A black cover closes the bay under a small quadcopter's body, where a warm video board hangs. Measured from the body's axis and down from its floor, the board is 15 mm in radius, cut off straight 8.7 mm behind the axis, and its tallest connector reaches 4.2 mm down; the ground is 9.3 mm down. The floor is 1.1 mm thick and has four openings, 1.8 mm wide, whose outer edges lie 17.35 mm out at 33, 147, 213 and 327°, where 90° is the rear; a lip under it, 40.4 mm across and 1 mm high, can locate the cover against side knocks in landing. The body is 43 mm across here. Air must reach the board, a later version must take an 11 mm wide memory card from the rear, and service staff must be able to take the cover off. The yearly need is 200,000.

The connector needs 4.2 mm and the ground lies at 9.3 mm, so a shallow ABS bowl 5.8 mm deep with a 1.1 mm wall leaves 0.5 mm inside and 3.5 mm below.

It is held without screws. Four hooks rise through the floor's openings and catch by 0.35 mm. Eight slots let air in, and the outer four lie right under the hooks. The mould's steel reaches up through them to form the undersides of the barbs, so the tool needs no slides.

The rim fits round the body's lip with about 0.1 mm of play. The hooks have only about 0.03 mm in their openings, so a side knock first bends them by less than 0.1 mm, far below the 0.35 mm of fitting; then the lip takes it.

At the rear, a finger recess 14.4 mm wide leads to a card slot, wide enough for the 11 mm card.

The part in build123d (millimetres):

```python
"""Belly cover. The body's axis is x = y = 0 and the rear is at +y; z counts up from the ground, with the underside of the body's floor at 9.3."""

import math
from build123d import *

WALL = 1.1
BARB, BARB_H, BARB_GAP = 0.35, 1.1, 0.12  # of a snap
PLAY = 0.05  # a side, between pieces that stand still
SEAM, FRAME_H = 15.5, 6.2
BELLY_Z, BELLY_FLAT_R, BELLY_R = 3.5, 15, 21.4
VENT_ANGLES, VENT_RADII, VENT_L, VENT_W = (33, 147, 213, 327), (15.5, 17.8), 2.9, 1.1
CLIP_W = 1.6
RECESS_W, RECESS_Y, RECESS_Z, CARD_SLOT = 14.4, 10.1, 6, 1
FRAME_FOOT = SEAM - FRAME_H
FLOOR_Z = FRAME_FOOT + WALL
BELLY_ROUND = ((BELLY_R - BELLY_FLAT_R) ** 2 + (FRAME_FOOT - BELLY_Z) ** 2) / (2 * (FRAME_FOOT - BELLY_Z))


def level(z):
    return Plane.XY.offset(z)


def bowl(inset=0.0):
    """The belly's outer body, or the room in it."""
    centre_z, radius = BELLY_Z + BELLY_ROUND, BELLY_ROUND - inset
    rim = BELLY_FLAT_R + math.sqrt(radius**2 - (centre_z - FRAME_FOOT) ** 2)
    with BuildPart() as body:
        with BuildSketch(Plane.XZ):
            with BuildLine():
                Polyline((rim, FRAME_FOOT), (0, FRAME_FOOT), (0, BELLY_Z + inset), (BELLY_FLAT_R, BELLY_Z + inset))
                TangentArc((BELLY_FLAT_R, BELLY_Z + inset), (rim, FRAME_FOOT), tangent=(1, 0))
            make_face()
        revolve(axis=Axis.Z)
    return body.part


def vents():
    """The eight slots. Each outer one reaches up to the barb of a clip, whose underside is moulded through it."""
    with BuildPart() as body:
        for radius, top in zip(VENT_RADII, (RECESS_Z, FLOOR_Z + BARB_GAP)):
            with BuildSketch(level(BELLY_Z)):
                with Locations(*[Rot(0, 0, angle) * Pos(radius, 0) for angle in VENT_ANGLES]):
                    SlotOverall(VENT_L, VENT_W, rotation=90)
            extrude(amount=top - BELLY_Z, taper=0.6)
    return body.part


def recess(grow=0.0):
    """The finger recess behind the card slot."""
    with BuildPart() as body:
        with BuildSketch(level(BELLY_Z - 1)):
            with Locations((0, RECESS_Y)):
                Rectangle(RECESS_W + 2 * grow, BELLY_R, align=(Align.CENTER, Align.MIN))
        extrude(amount=RECESS_Z + grow - BELLY_Z + 1, taper=2)
    return body.part


def card_slot():
    with BuildPart() as body:
        with Locations((0, RECESS_Y, BELLY_Z + WALL / 2)):
            Box(RECESS_W - 0.6, CARD_SLOT + 0.1, RECESS_Z - BELLY_Z + WALL, align=(Align.CENTER, Align.MIN, Align.MIN))
    return body.part


with BuildPart() as clip:
    back, face, catch_z = VENT_RADII[0] + VENT_W / 2 + 0.2, VENT_RADII[1] - VENT_W / 2 + 2 * PLAY, FLOOR_Z + BARB_GAP
    with BuildSketch(Plane.XZ):
        Polygon((back, BELLY_Z + WALL), (face + BARB, BELLY_Z + WALL + 0.3), (face + BARB, catch_z + 0.25), (face - 0.25, catch_z + BARB_H + 0.1),
                (back + 0.12, catch_z + BARB_H + 0.1), align=None)
    extrude(amount=CLIP_W, both=True)
    with BuildSketch(level(BELLY_Z)):
        Rectangle(2 * BELLY_R, CLIP_W + 0.1)
    extrude(amount=SEAM - BELLY_Z, taper=0.7, mode=Mode.INTERSECT)
with BuildPart() as pad:
    add(recess(WALL))
    add(bowl(WALL / 2), mode=Mode.INTERSECT)
with BuildPart() as belly:
    add(bowl())
    add(bowl(WALL), mode=Mode.SUBTRACT)
    add(pad.part)
    add(recess(), mode=Mode.SUBTRACT)
    add(card_slot(), mode=Mode.SUBTRACT)
    add([Rot(0, 0, angle) * clip.part for angle in VENT_ANGLES])
    add(vents(), mode=Mode.SUBTRACT)

result = belly.part
```
